Body of a NEMA 5-15R outlet for a steel panel. Datum: the middle of the opening, on the panel's outer face; x along the row, y down.

- Opening 25 mm square, corner radius 0.8 mm, in 1.21 mm sheet with 0.06 to 0.12 mm of powder a face.
- Plug blades at x 5.7, y ±6.35 mm; earth pin at x -6.2, y 0.
- Sprung brass contacts, 8 mm wide for blades and 7 mm for the pin, enter from behind. Their bases lie 17.6 mm deep. The blade contacts' tips need support at the datum plane, the earth contact's 4 mm ahead of it.
- Bus wires, 2 mm thick, run along x at y 0 and ±6.35 mm, 20.8 mm deep, and must stay free.
- A rear cap seats 23.1 mm deep. Its four hooks, 3.8 mm wide, grip the top and bottom walls at x ±8 mm, 12.9 mm deep.
- Loads: 150 N push, 67 N pull.
- 240,000 a year; flame-retardant.

Live metal inside and 240,000 pieces a year point to injection moulding in flame-retardant polycarbonate, with 0.5° draft.

The face is 26.4 mm square and covers the opening's edge by 0.7 mm all round. That is 72 mm² of bearing, so a 150 N push gives 2 MPa. It stands 6 mm proud, which makes room for the earth contact's tips ahead of the panel.

Two latch arms, 8 mm wide, are cut free in the top and bottom walls. They catch 1.55 mm deep, behind 1.35 mm of coated sheet. That leaves 0.2 mm of play, or 0.1 mm under the thickest powder; their 20° faces would wedge only on coated sheet above 1.55 mm. Snapping in bends an arm by about 0.77 mm over 11.5 mm, a strain near 1.3%. Small crush ribs centre the body.

Inside, ledges carry the blade contacts' tips, and 1.4 mm ribs part the poles. Seats 2.6 mm wide leave the wires 0.3 mm free. The slots are chamfered 0.8 mm to lead the plug in. Slides in the mould form the latches and the windows for the cap's hooks.

The model, in CadQuery:

```python
"""Outlet."""

import cadquery as cq
from math import radians, tan

SHEET = 1.21  # the panel, 18 gauge
COAT = 0.07  # powder on each face
FIT, PLAY = 0.3, 0.2  # room beside coated sheet, and between mouldings
CATCH = SHEET + 2 * COAT + PLAY  # how deep a barb lies that snaps behind a wall, with room for thick powder
FACE, PROUD = 26.4, 6
POLE, BLADE_X, PIN_OFFSET = 6.35, 5.7, 11.9
PIN_X = BLADE_X - PIN_OFFSET
LIVE_SLOT, NEUTRAL_SLOT, SLOT_W, PIN_HOLE, LEAD_IN = 7, 8.6, 2.1, 5.3, 0.8
OUTLET_CUT, FACE_T, ROOM, RIM_Z = 25, 2, 20.8, 23.1  # panel opening; the body's face, inside and rear rim
RIB, RIB_H = 1.4, 20.5  # walls that make a pocket for each contact
RIBS = [((-1.8, 0), (RIB, 11.2)), ((4.55, 0), (12.7, RIB)), ((-5.05, 5.6), (11.5, RIB)), ((0.7, 6.1), (RIB, 2.4)),
        ((BLADE_X, 0), (RIB, 4.4))]  # middle, size
LEDGE, LEDGE_H, LEDGE_PITCH = (1.2, 7.5), 4, 4.6  # the blade contacts' tips stand on these
LEG_W = 3.8
LEG_X = 8
CATCH_Z = 13
DRAFT, CUT_R = 0.5, 0.8  # of mouldings; the corners of a body and of its opening
LATCH_W, SLIT, HOOK_NOSE, WEDGE = 8, 1, 2, 20  # WEDGE: the slope of a latch's catching face
OUTLET_LATCH = (13.5, 0.7)
BUS_SEAT = 2.6
BUS_Z = RIM_Z - 2.3
BUS_Y = {"neutral": -POLE, "earth": 0, "live": POLE}


def with_latches(part, cut, inside, root, barb):
    """Frees an arm in the top and in the bottom wall; its barb springs out and catches behind the sheet."""
    wall = cut / 2 - FIT
    arm = LATCH_W / 2
    slit = (
        cq.Workplane("XZ", origin=(0, cut / 2, 0))
        .polyline([(-arm - SLIT, 0), (arm + SLIT, 0), (arm + SLIT, root), (arm, root),
                   (arm, CATCH), (-arm, CATCH), (-arm, root), (-arm - SLIT, root)])
        .close()
        .extrude((cut - inside) / 2)
        .edges(">Z").edges("|Y").fillet(0.4)
    )
    hook = (
        cq.Workplane("YZ")
        .polyline([(wall - 0.5, CATCH), (cut / 2, CATCH), (cut / 2 + barb, CATCH + barb * tan(radians(WEDGE))),
                   (cut / 2 + barb, CATCH + 0.7), (wall - 0.5, root * 0.7)])
        .close()
        .extrude(LATCH_W / 2, both=True)
    )
    latched = part.cut(slit).cut(slit.mirror("XZ")).union(hook).union(hook.mirror("XZ"))

    # crush ribs bite into the opening's powder
    cone = cq.Solid.makeCone(2 * FIT, 0.15, 6)
    across, along = 2 * (wall - FIT), cut - 3.4
    for dx, dy in ((across, along), (along, across)):
        latched = latched.union(cq.Workplane("XY").rarray(dx, dy, 2, 2).eachpoint(lambda loc: cone.moved(loc)))
    return latched


def room(size, floor, top):
    """A moulded hollow that widens from its floor toward the rear."""
    widening = 2 * (top - floor) * tan(radians(DRAFT))
    return (
        cq.Workplane("YX", origin=(0, 0, top))
        .rect(size[1] + widening, size[0] + widening)
        .extrude(top - floor, taper=DRAFT)
        .edges("not #Z").fillet(0.6)
    )


def bus_seats(z, depth):
    """Three round-bottomed slots along x, `depth` to each side of z."""
    return (
        cq.Workplane("YZ")
        .pushPoints([(y, z) for y in BUS_Y.values()])
        .slot2D(2 * depth + BUS_SEAT, BUS_SEAT, 90)
        .extrude(FACE / 2, both=True)
    )


floor, barrel = FACE_T - PROUD, OUTLET_CUT - 2 * FIT
body = (
    cq.Workplane("YX")
    .placeSketch(cq.Sketch().rect(FACE, FACE).vertices().fillet(CUT_R))
    .extrude(PROUD, taper=DRAFT)
    .faces("<Z").edges().fillet(0.6)
)
body = body.union(
    cq.Workplane("XY")
    .placeSketch(cq.Sketch().rect(barrel, barrel).vertices().fillet(CUT_R))
    .extrude(RIM_Z, taper=DRAFT)
)
body = body.cut(room((ROOM, ROOM), floor, RIM_Z))
body = body.union(
    cq.Workplane("XY", origin=(BLADE_X, 0, floor))
    .rarray(LEDGE_PITCH, 2 * POLE + 1, 2, 2)
    .rect(*LEDGE)
    .extrude(LEDGE_H, taper=DRAFT)
)

slots = (
    cq.Workplane("XY", origin=(0, 0, -PROUD))
    .moveTo(BLADE_X, BUS_Y["live"]).rect(LIVE_SLOT, SLOT_W)
    .moveTo(BLADE_X, BUS_Y["neutral"]).rect(NEUTRAL_SLOT, SLOT_W)
    .moveTo(PIN_X, -PIN_HOLE / 2)
    .threePointArc((PIN_X + PIN_HOLE / 2, 0), (PIN_X, PIN_HOLE / 2))
    .hLine(-PIN_HOLE / 2)
    .vLine(-PIN_HOLE)
    .close()
    .extrude(FACE_T + LEDGE_H)
)
body = body.cut(slots)
body = (
    body.faces("<Z")
    .edges(cq.selectors.BoxSelector((-ROOM / 2, -ROOM / 2, -PROUD - 1), (ROOM / 2, ROOM / 2, -PROUD + 1)))
    .chamfer(LEAD_IN)
)

for (x, y), size in RIBS:
    body = body.union(
        cq.Workplane("XY", origin=(0, 0, floor))
        .pushPoints({(x, y), (x, -y)})
        .rect(*size)
        .extrude(RIB_H, taper=DRAFT)
    )
body = body.cut(bus_seats(RIM_Z, RIM_Z - BUS_Z))
body = body.cut(  # windows for the cap's hooks
    cq.Workplane("XY", origin=(0, 0, CATCH_Z))
    .rarray(2 * LEG_X, ROOM + 2, 2, 2)
    .rect(LEG_W + PLAY, 3)
    .extrude(-(HOOK_NOSE + 2 * PLAY))
)

result = with_latches(body, OUTLET_CUT, ROOM, *OUTLET_LATCH)
```
